In a 6 kV cubicle, a hand-turned shaft earths three phases at once. This part sits on the shaft and makes the contact. Depths are from the cubicle's front.

- Shaft: 25 mm, turning 90 degrees, from contacts hanging down to contacts pointing left. The part is welded to it.
- Three fixed copper tongues, 6 thick, centred at depths 190, 390 and 590. They end 180 left of the axis and reach from 35 below it to 15 above. The lower corner of that end is cut off at 45 degrees, 32 each way, so that it enters a fork by the tips. Grip them 197 from the axis, with about 80 N on each face.
- Open: at least 120 clear of the tongues.
- Fault: 16 kA for 0.4 s.
- The bearing plates' inner faces lie at depths 14 and 786. The part must keep the shaft from floating more than 1 mm.
- A flexible earth lead is welded to it at depth 127.
- 160 a year.

One laser-cut blank of 5 mm steel makes the back and all three forks, so the phases are earthed together and nothing can work loose between them. The back is 771 mm long and leaves 0.5 mm at each bearing plate, which also locates the shaft.

Each fork has two cheeks folded from a short web. They run on as jaws 22 mm wide, which spring over about 117 mm: 3 x 210,000 x 229 / 117³ = 90 N/mm. Cranked in 0.9 mm further than they sit, they press with about 80 N. Their tips flare by 15 degrees to find the tongue.

In a fault, the parallel currents in the two jaws draw them together on the tongue. The neck above each web is 28 mm wide, so that it ends inside the bends; it carries 114 A/mm² for 0.4 s over a length of 5 mm, which is to be tested.

Hanging open, the forks stay 163 mm from the tongues.

The model, in CadQuery:

```python
"""Earthing comb. Three forks on one back, drawn hanging open, but with their jaws spread as they sit on a tongue. To press on it with 80 N each, the jaws are bent to stand 4.2 apart at the grip when free."""

import math
import cadquery as cq

BOTH = (-1, 1)


def row(count, pitch, middle=0):
    """Evenly spaced places, centred on middle."""
    return [middle + (k - (count - 1) / 2) * pitch for k in range(count)]


def polar(radius, angle, centre=(0, 0)):
    return centre[0] + radius * math.cos(math.radians(angle)), centre[1] + radius * math.sin(math.radians(angle))


CASE_T = 2
MV_D = 800
POLES = row(3, 200, 390)
CONTACT_T = 6
SWITCH_T = 12
JOURNAL_D = 25
COMB_T = 5
COMB_BACK = 35
COMB_L = 197
FORK_L, FORK_DEPTH, FORK_ROOT = 157, 34, 40  # a fork's cheeks: their length up to the grip, how far they stand out from the web, and the length that is folded from it
JAW_L = 100
JAW_W = 22
JAW_CRANK = 17
JAW_TIP = 22
JAW_FLARE = 15


def folded(points, thickness):
    """The section of a sheet or bar that is bent along a middle line; the inside radius is one thickness."""
    points = [cq.Vector(*p) for p in points]
    ways = [(b - a).normalized() for a, b in zip(points, points[1:])]
    sides = [cq.Vector(-way.y, way.x) for way in ways]
    mitres = [sides[0], *[(m + n) * (1 / (1 + m.dot(n))) for m, n in zip(sides, sides[1:])], sides[-1]]
    right, left = ([p + m * (side * thickness / 2) for p, m in zip(points, mitres)] for side in BOTH)
    sketch = cq.Sketch().polygon([*right, *left[::-1], right[0]])
    for k in range(1, len(ways)):
        inner, outer = (left[k], right[k]) if ways[k - 1].cross(ways[k]).z > 0 else (right[k], left[k])
        for corner, radius in ((inner, thickness), (outer, 2 * thickness)):
            sketch = sketch.reset().vertices(cq.selectors.NearestToPointSelector(corner.toTuple())).fillet(radius)
    return sketch.reset()


def fork(reach, gripped):
    """Points down from the shaft. Two cheeks are folded from a short web, and run on as long jaws, which are cranked in to what they grip and flared to find it."""
    web, edge = (JOURNAL_D + COMB_T) / 2, JOURNAL_D / 2 + COMB_T - FORK_DEPTH
    grip, root = (gripped + COMB_T) / 2, FORK_L - reach
    cheek = grip + JAW_CRANK
    jaws = (
        cq.Workplane("XY", origin=(0, 0, root - FORK_ROOT))
        .placeSketch(folded([(edge, -cheek), (web, -cheek), (web, cheek), (edge, cheek)], COMB_T))
        .extrude(FORK_ROOT)
    )
    for side in BOTH:
        knee = (side * grip, -reach)
        section = folded([(side * cheek, root), (side * cheek, JAW_L - reach), knee, polar(JAW_TIP, side * JAW_FLARE - 90, knee)], COMB_T)
        jaws = jaws.union(cq.Workplane("YZ", origin=(edge, 0, 0)).placeSketch(section).extrude(JAW_W))
    return jaws


def fork_neck(gripped):
    """The width of the strip that leads to a fork's web."""
    return gripped + 2 * (JAW_CRANK - COMB_T - 1)


edge, mid = CASE_T + SWITCH_T + 0.5, (JOURNAL_D + COMB_T) / 2
upper = fork(COMB_L, CONTACT_T)
comb = (
    cq.Workplane("XY", origin=(mid, MV_D / 2, (COMB_T - COMB_BACK) / 2))
    .box(COMB_T, MV_D - 2 * edge, COMB_BACK + COMB_T)
    .edges("|X")
    .fillet(3)
)
for pole in POLES:
    neck = cq.Workplane("XY", origin=(mid, pole, FORK_L - COMB_L)).box(
        COMB_T, fork_neck(CONTACT_T), COMB_L - FORK_L, centered=(True, True, False)
    )
    comb = comb.union(neck).union(upper.translate((0, pole, 0)))

result = comb
```
